The front of a toy robot's head frames two lit eyes. Datum, in mm: the middle of the seam with the head's back part, x sideways, y up, z forward.
- The back part's edge is a rounded rectangle, 58.1 x 32.1 with corners of 13.8, and 1.5 thick. An outer shell leaves an opening of 58.4 x 32.4.
- Lenses sit at x ±15.1, y 0.3. They are 18.2 across, with a flange of 20.4 behind, whose front face must stop at z 10.4. A reflector pushes them forward. Their domes reach z 16.9 and should stand clear of the face.
- A circuit board's front lies at z 0.6. Two 2.3 mm thread-forming screws come through it at (0, ±7.5) and reach z 6.
- The face must stand a pull of 90 N.
- Yearly need: 200,000.

One ABS moulding, with walls of 1.5 mm, follows the back part's outline, so it slides into the outer shell with 0.15 mm all round at the seam. The front bulges gently, on a radius of 170 mm, to z 14.4.

Each eye has a round rim of 21.6 mm that stands up to z 15.3, and the lens's dome shows 1.6 mm above it. The bore is 18.5 mm at its inner end and narrows by its draft. Behind it a seat at z 10.4 catches the flange, so a lens can't be pulled out to the front.

Two posts of 4.6 mm come back to the board at z 0.6 and take 5.4 mm of each screw. The 90 N pull is 45 N a screw, about 1.2 MPa of shear in the plastic.

Four small tabs, 1.4 mm long, reach over the seam inside the back part's wall, two at the top and two at the bottom, and line the two up in height to 0.1 mm. Sideways they meet nothing; there the two screws place the face.

The model, in FreeCAD:

```python
"""Face plate."""

import math
import FreeCAD as App
import Part
from FreeCAD import Vector

WALL = 1.6
DRAFT = 0.7
LEAN = math.tan(math.radians(DRAFT))
PILOT_D = 1.8
BOSS_D = 4.6
LEAD_IN = 0.3
HEAD_W, HEAD_H, HEAD_R = 61.6, 35.6, 15.6
SHELL_PLAY = 0.15
FACE_TIP, FACE_R, FACE_EDGE = 14.4, 170, 1.6
EYE_X = 15.1
EYE_Y = 0.3
RIM_D = 21.6
RIM_TOP = 15.3
LENS_D = 18.2
LENS_SEAT = 10.4
LENS_FLANGE_D = 20.4
EYE_BOARD_Z = -0.6
BOARD_T = 1.2
HEAD_SCREW_Y, FACE_RIB_X, SKULL_WALL = 7.5, 13.1, 1.5


def polar(r, angle, at=(0, 0)):
    return at[0] + r * math.cos(math.radians(angle)), at[1] + r * math.sin(math.radians(angle))


def both_sides(spots):
    return [(side * x, y) for x, y in spots for side in (1, -1)]


def belt(circles, grow=0.0, z=0.0):
    """The outline drawn tight round four equal corner circles (x, y, r), listed anticlockwise."""
    arcs = []
    for (x, y, r), way in zip(circles, (-90, 0, 90, 180)):
        arcs.append(Part.Arc(*[Vector(*polar(r + grow, way + turn, (x, y)), z) for turn in (0, 45, 90)]))
    edges = []
    for a, b in zip(arcs, arcs[1:] + arcs[:1]):
        edges.append(a.toShape())
        edges.append(Part.LineSegment(a.EndPoint, b.StartPoint).toShape())
    return Part.Wire(edges)


def corners(w, h, r):
    return [(i * (w / 2 - r), j * (h / 2 - r), r) for i, j in ((1, -1), (1, 1), (-1, 1), (-1, -1))]


def drawn(circles, z0, z1, grow=0.0, lean=LEAN):
    """A belt's outline drawn from z0 to z1, narrowing by its draft."""
    return Part.makeLoft([belt(circles, grow, z0), belt(circles, grow - lean * abs(z1 - z0), z1)], True, True)


def post(x, y, z0, z1, d, lean=LEAN):
    """A round post from z0 up to z1, d across at its start, narrowing by its draft."""
    return Part.makeCone(d / 2, d / 2 - lean * (z1 - z0), z1 - z0, Vector(x, y, z0))


def fin(x0, x1, y0, y1, z0, z1, lean=LEAN):
    """A rib or lug from z0 to z1, narrowing by its draft."""
    (x0, x1), (y0, y1) = sorted((x0, x1)), sorted((y0, y1))

    def ring(z, e):
        points = [(x0 + e, y0 + e), (x1 - e, y0 + e), (x1 - e, y1 - e), (x0 + e, y1 - e), (x0 + e, y0 + e)]
        return Part.makePolygon([Vector(x, y, z) for x, y in points])

    return Part.makeLoft([ring(z0, 0), ring(z1, lean * abs(z1 - z0))], True, True)


def turned(rows, x=0, y=0):
    """A body of revolution about z through rows (r, z)."""
    section = Part.Face(Part.makePolygon([Vector(r, 0, z) for r, z in rows + rows[:1]]))
    return section.revolve(Vector(0, 0, 0), Vector(0, 0, 1), 360).translated(Vector(x, y, 0))


def pin_hole(x, y, mouth, floor, d, lean=0.0):
    """A bore with a lead-in chamfer at its mouth, d across at its floor."""
    r, inward = d / 2 + lean * abs(mouth - floor), 1 if floor > mouth else -1
    return turned([(0, mouth), (r + LEAD_IN, mouth), (r, mouth + inward * LEAD_IN), (d / 2, floor), (0, floor)], x, y)


def pilot(x, y, mouth, floor):
    """The hole that a screw forms its thread in."""
    return pin_hole(x, y, mouth, floor, PILOT_D - 2 * LEAN * abs(mouth - floor), LEAN)


HEAD_OUTLINE = corners(HEAD_W, HEAD_H, HEAD_R)
SKULL_INSET = WALL + SHELL_PLAY
EYES = both_sides([(EYE_X, EYE_Y)])
HEAD_SCREWS = [(0, HEAD_SCREW_Y), (0, -HEAD_SCREW_Y)]


def face_body(inset, start):
    ball = Part.makeSphere(FACE_R - inset)
    ball.Placement = App.Placement(Vector(0, 0, FACE_TIP - FACE_R), App.Rotation(Vector(1, 0, 0), 90))
    return drawn(HEAD_OUTLINE, start, 20, -SKULL_INSET - inset - LEAN * start).common(ball).Solids[0]


def make_face_plate():
    wall = HEAD_H / 2 - SKULL_INSET - SKULL_WALL
    rim = [(0, LENS_SEAT + 1), (RIM_D / 2 + 0.5, LENS_SEAT + 1), (RIM_D / 2, RIM_TOP - 0.3), (RIM_D / 2 - 0.3, RIM_TOP), (0, RIM_TOP)]
    seats = [post(x, y, LENS_SEAT, 20, LENS_FLANGE_D + 1.2, -LEAN) for x, y in EYES]
    posts = [post(x, y, EYE_BOARD_Z + BOARD_T, 20, BOSS_D, -LEAN) for x, y in HEAD_SCREWS]
    ribs = [fin(x - 0.5, x + 0.5, side * (wall - 1.4), side * 20, 0, 20, -LEAN) for x in (FACE_RIB_X, -FACE_RIB_X) for side in (1, -1)]

    face = face_body(0, 0)
    front = [f for f in face.Faces if isinstance(f.Surface, Part.Sphere)][0]
    face = face.makeFillet(FACE_EDGE, front.Edges)
    face = face.fuse([turned(rim, x, y) for x, y in EYES]).removeSplitter()
    face = face.cut(face_body(SKULL_WALL, -1).cut(seats + posts + ribs))

    lugs = [
        fin(x - 0.5, x + 0.5, y - 0.65, y + 0.65, 0, -1.4, math.tan(math.radians(3)))
        for x, y in both_sides([(FACE_RIB_X, wall - 0.75), (FACE_RIB_X, 0.75 - wall)])
    ]  # locate the head back
    face = face.fuse(lugs).removeSplitter()

    lens_holes = [post(x, y, LENS_SEAT - 1, RIM_TOP + 1, LENS_D + 0.3) for x, y in EYES]
    pilots = [pilot(x, y, EYE_BOARD_Z + BOARD_T, FACE_TIP - 2) for x, y in HEAD_SCREWS]
    return face.cut(lens_holes + pilots).removeSplitter()


result = make_face_plate()
Part.show(result)
```
